- Closes a hole that the foundry needs in a hollow iron robot arm, so that dust and water stay out.
- Seat: a machined recess 88 mm across and 6 mm deep, with the 74 mm hole behind it.
- Nothing may stand out of the recess, as cables pass nearby.
- No load, and no need to open it again.
- The arm swings and tips over, so the piece must stay put in any position.
- Two in each arm, 800 a year.

With no load and no need for access, screws would only add threads to the arm. A plain disc bedded in sealant closes the hole and stays in place.

It is turned from 6061 bar, 87.9 mm in diameter. That drops into the 88 mm recess by hand and leaves a thin gap for the sealant. Behind it the ledge is 7 mm wide all round, which gives the sealant a broad ring to hold on.

At 5 mm thick the disc sits 1 mm below the arm's surface, so no cable can catch on it. Both edges have a 0.8 mm chamfer, so the disc goes in either way round.

CAD program (CadQuery, mm):

```python
"""Core cap."""

import cadquery as cq

LEAD = 0.8  # lead-in chamfer

CAP_D = 88
CAP_THICK = 5

cap = (
    cq.Workplane("XY")
    .circle((CAP_D - 0.1) / 2)
    .extrude(CAP_THICK)
    .faces("<Z or >Z")
    .edges()
    .chamfer(LEAD)
)

result = cap
```
